Anchor for the rear end of an electric lift actuator on a mower. The centre of the actuator's rear pin is the datum.

- Actuator eye: 28 mm wide, 10.2 mm pin hole, rounded to 14 mm radius behind the pin. A 6.2 mm slot in its middle plane is open to the rear and reaches 12 mm ahead of the pin.
- The actuator lies nearly level and swings about 4° in a vertical plane.
- Support: a flat vertical side wall of 4 mm steel, parallel to that plane, 39 mm outboard of the actuator's axis.
- Force: up to 6 kN along the actuator, push or pull.
- Wet grass and vibration.
- 600 wanted each year.

The slot in the eye invites a single tongue on the actuator's axis, so the pin is loaded evenly on both sides. The force must then cross 39 mm to the wall, which a channel standing on its two edges does well.

Both come from one 5 mm S235 blank, laser-cut and folded twice. The tongue lies in the plane of the channel's back and has 0.6 mm a side in the slot. Its tip has an 11 mm radius, inside the 12 mm available. The channel starts 24 mm behind the pin, clear of the eye.

Pin pressure is 6000 / (10 × 5) = 120 MPa. Pulling, the tongue beside the hole has 11.8 × 5 mm, or 102 MPa. At the wall, 6 kN × 39 mm = 234 N m acts on two legs 54 mm long: 234 / 4.86 = 48 MPa. The channel is 76 mm wide, which leaves room to weld along both legs.

The part in CadQuery (millimetres):

```python
"""Actuator bracket."""

import math
import cadquery as cq


def polar(radius, angle, centre=(0, 0)):
    return centre[0] + radius * math.cos(math.radians(angle)), centre[1] + radius * math.sin(math.radians(angle))


PLATE_Y = 590
PLATE_T = 4
INSIDE_Y = PLATE_Y - PLATE_T
FORK_Y = 547
ANCHOR_T = 5


def eye_bar(eyes):
    """The outline of a lever along x through (x, radius) eyes."""
    (x0, r0), (x1, r1) = eyes
    side = math.degrees(math.acos((r0 - r1) / (x1 - x0)))
    return (
        cq.Workplane("XY")
        .moveTo(*polar(r0, side, (x0, 0)))
        .threePointArc((x0 - r0, 0), polar(r0, -side, (x0, 0)))
        .lineTo(*polar(r1, -side, (x1, 0)))
        .threePointArc((x1 + r1, 0), polar(r1, side, (x1, 0)))
        .close()
    )


def make_actuator_bracket():
    """A channel on the side plate, with a tongue in the slot of the actuator's rear eye. The origin lies on the pin's axis, in the tongue's
    face away from the wall, 2.5 from the pin's centre; x points to the rear and z to the wall."""
    half, legs, start, end = 38, INSIDE_Y - FORK_Y + ANCHOR_T / 2, 24, 78
    bend = 6
    inside = (
        cq.Workplane("XY", origin=(start, 0, ANCHOR_T))
        .box(end - start, 2 * (half - ANCHOR_T), legs - ANCHOR_T, centered=(False, True, False))
        .edges("|X and <Z")
        .fillet(bend)
    )
    channel = (
        cq.Workplane("XY", origin=(start, 0, 0))
        .box(end - start, 2 * half, legs, centered=(False, True, False))
        .edges("|X and <Z")
        .fillet(bend + ANCHOR_T)
        .cut(inside)
    )
    tongue = eye_bar([(0, 11), (start + 14, 19)]).moveTo(0, 0).circle(5.1).extrude(ANCHOR_T)
    return channel.union(tongue)


result = make_actuator_bracket()
```
